- Job: the see-through driver's cab on the deck of a toy rover; it also carries a bar of mock lamps.
- Datum: the deck's surface, z = 0; x rearward from the cab's front foot; y from mid-width (mm).
- Deck: flat. Two 2.6 tapping screws come up through it at x 20.5, y ±33.5 and reach 6.2 above it.
- Fenders stand on both sides, inner faces at |y| 40.
- A hand knob turns in front. Its lobes sweep back to x −9.6, between z 10.2 and 19.5.
- Lamp bar: flat underside at z 19.3, held by two 2.0 screws from inside the cab at x 13.5, y ±18.
- Load: children will lift the rover by it, about 4 N.
- Dry indoor use, with knocks and drops.
- 50,000 a year.

It must be clear and survive drops, which points to polycarbonate; clear polystyrene would crack at the screws. It is injection moulded as a hood with 1.5 mm walls, open at the deck, so that it draws straight off its core.

The foot is 79.2 mm wide, which leaves 0.4 mm to each fender. The ends lean in by about 1 degree for draft, and the back slopes down from the roof.

Two pillars, 5.4 mm across at the foot, run from the roof to the deck and take the screws from below, so no screw head stands on the outside. Their pilot holes are 13.5 mm deep, well past the screws' ends. Two 2.3 mm holes in the roof let the lamp screws through from inside.

Six upright bars on the front wall, 1.8 mm wide and 0.9 mm proud at the foot, mark out the windows. They run in the direction of draw and need no slide.

The model, in CadQuery:

```python
"""Cab. Here the front foot is at x = 52 and the deck at z = 12: take these off to get the brief's x and z."""

from math import radians, tan
import cadquery as cq

THIN = 1.5
DRAFT, SLIM = 1, 0.6  # degrees: walls; bosses, ribs and bores
REAR_DECK = 12
CAB_FRONT, CAB_BACK, CAB_TOP, CAB_Y = 52, 79.3, 31.3, 39.6
CAB_SIDE = [(CAB_FRONT + 0.4, CAB_TOP), (70.5, CAB_TOP), (CAB_BACK - 0.2, 22.8)]
CAB_SCREWS = [(72.5, side * 33.5) for side in (-1, 1)]
LAMP_U = 65.5
LAMP_Y = 18
LAMP_SCREWS = [(LAMP_U, side * LAMP_Y) for side in (-1, 1)]
SCREW_D = 2.6
LAMP_SCREW_D = 2
BOSS_D = 5.4
PILOT, CLEAR = 0.8, 0.3  # pilot hole as a share of the screw; what a through hole is wider


def contour(points, inset=0.0):
    """The corners of a closed clockwise line through (x, y), moved inward by inset."""
    spots = [cq.Vector(x, y) for x, y in points]
    corners = []
    for before, spot, after in zip(spots[-1:] + spots, spots, spots[1:] + spots[:1]):
        a, b = (spot - before).normalized(), (after - spot).normalized()
        tip = spot + cq.Vector(a.y + b.y, -a.x - b.x) * (inset / (1 + a.dot(b)))
        corners.append((tip.x, tip.y))
    return corners


def pilot(screw, mouth, floor):
    """The hole for a tapping screw, with a lead-in."""
    r = (screw * PILOT + 0.06) / 2
    tip = r - (floor - mouth) * tan(radians(SLIM))
    return (
        cq.Workplane("XZ")
        .polyline([(0, mouth), (r + 0.3, mouth), (r, mouth + 0.3), (tip, floor), (0, floor)])
        .close()
        .revolve(360, (0, 0), (0, 1))
    )


def cab_form(wall=0.0):
    """The cab's outside; with wall, its inside."""
    foot = REAR_DECK - 2 * wall
    side = [(CAB_FRONT, foot), *CAB_SIDE, (CAB_BACK, foot)]
    form = (
        cq.Workplane("XZ", origin=(0, CAB_Y + 1, 0))
        .polyline(contour(side, wall))
        .close()
        .extrude(2 * (CAB_Y + 1))
        .edges("|Y")
        .filter(lambda e: e.Center().x > 60 and e.Center().z > 20)
        .fillet(4 - wall)
        .edges("|Y")
        .filter(lambda e: e.Center().x < 60 and e.Center().z > 20)
        .fillet(2 - wall)
    )
    plan = (
        cq.Workplane("XY", origin=(65, 0, foot))
        .rect(50 - 2 * wall, 2 * (CAB_Y - wall))
        .extrude(CAB_TOP + 1 - foot, taper=DRAFT)
    )
    return form.intersect(plan)


# Screw bosses, widening toward the roof
bosses = (
    cq.Workplane("XY", origin=(0, 0, REAR_DECK))
    .pushPoints(CAB_SCREWS)
    .circle(BOSS_D / 2)
    .extrude(CAB_TOP - REAR_DECK, taper=-SLIM)
)
room = cab_form(THIN).cut(bosses)

# Window bars on the front wall
bars = (
    cq.Workplane("XY", origin=(0, 0, REAR_DECK))
    .pushPoints([(CAB_FRONT + 0.05, y) for y in (-36, -22, -8, 8, 22, 36)])
    .rect(1.9, 1.8)
    .extrude(CAB_TOP - 2 - REAR_DECK, taper=DRAFT)
)
cab = cab_form().union(bars).cut(room)

for x, y in CAB_SCREWS:
    cab = cab.cut(pilot(SCREW_D, REAR_DECK, 25.5).translate((x, y, 0)))

lamp_holes = (
    cq.Workplane("XY", origin=(0, 0, CAB_TOP - THIN))
    .pushPoints(LAMP_SCREWS)
    .circle((LAMP_SCREW_D + CLEAR) / 2)
    .extrude(THIN)
)
cab = cab.cut(lamp_holes)

result = cab
```
